At one end of a robot vacuum's main roller we need a small carrier for its bearing. The owner drops roller and carrier into the housing together from below.

Datum: the roller's axis and the carrier's face toward the roller, with depth counted away from the roller. The bearing is a 683, 3 × 7 × 3 mm. The roller's shoulder meets its inner ring at a depth of 0.4 mm, and its 3 mm pin ends at 3.6. From 3.4 mm on, two ribs in the housing stand about 17 mm apart, on either side of the axis. A rib above stops the carrier 8.4 mm over the axis, and the roller's guard closes the space 8.5 mm below it. A post on the guard stands behind, at 7.5. Radial load is about 8 N, at 1,260 rpm. Hair and dust arrive from the roller's side, where a felt ring on the roller's end, 10 mm across inside and 16 outside, stops 0.1 mm short of the carrier's face. 300,000 a year.

The carrier must slide up between two ribs, not turn, and shield the bearing's back. A square block does all three. It is 16.6 mm wide with 2 mm corners and 7.4 mm deep, which leaves 0.1 mm to the post behind, 0.1 to the rib above and 0.2 to the guard.

ABS is enough for 8 N: on the bearing's 7 × 3 mm that is 0.4 MPa. It is injection moulded, and hollow from the back, with 1.6 mm walls around a 10.4 mm boss, so that no thick plastic sinks near the seat.

The seat is 6.92 mm across, 0.08 under the bearing, and 3.4 mm deep, so the bearing lies 0.4 mm in, where the roller's shoulder expects it. Behind it a 5.4 mm hole gives the outer ring a shoulder, and clears the inner ring and the pin's end. The hole stops 1.2 mm short of the back, so hair can't get in from behind. In front, the seat's mouth is 7.5 mm across and lies within the felt ring, and the flat face around it backs the ring's full 16 mm, so hair and dust find only the 0.1 mm gap between them. That is still too wide: a hair is about 0.05 to 0.1 mm thick, and fine dust is smaller. The felt ring must be 0.2 mm thicker, so that it is squeezed by 0.1 mm and rubs lightly on the face; the carrier can stay as it is.

CAD program (CadQuery, mm):

```python
"""End cap. z runs along the roller's axis, toward the roller: the carrier's face is at z = -84.6, and depth counts from there toward -z."""

import cadquery as cq

THIN = 1.6
FINE_DRAFT, LEAD_IN = 0.6, 0.3
BEARING_683 = (3, 7, 3)
SEAT_GRIP = 0.08
CAP_SIZE = 16.6
CAP_X = (-92, -84.6)


def rect(size, r):
    return cq.Sketch().rect(size, size).vertices().fillet(r)


back, face = CAP_X
seat_r = (BEARING_683[1] - SEAT_GRIP) / 2

block = (
    cq.Workplane("XY", origin=(0, 0, face))
    .placeSketch(rect(CAP_SIZE, 2))
    .extrude(back - face, taper=FINE_DRAFT)
)
pocket = (
    cq.Workplane("XY", origin=(0, 0, back))
    .placeSketch(rect(CAP_SIZE - 2 * THIN, 1))
    .extrude(face - THIN - back, taper=FINE_DRAFT)
)
post = (
    cq.Workplane("XY", origin=(0, 0, face - THIN))
    .circle(10.4 / 2)
    .extrude(back - (face - THIN), taper=FINE_DRAFT)
)

# Straight seat, with a lead-in at the mouth
seat = (
    cq.Workplane("XZ")
    .polyline([
        (0, face),
        (seat_r + LEAD_IN, face),
        (seat_r, face - LEAD_IN),
        (seat_r, face - 3.4),  # for a 683 bearing
        (5.4 / 2, face - 3.4),
        (5.4 / 2, back + 1.2),
        (0, back + 1.2),
    ])
    .close()
    .revolve(360, (0, 0, 0), (0, 1, 0))
)

result = block.cut(pocket).union(post).cut(seat)
```
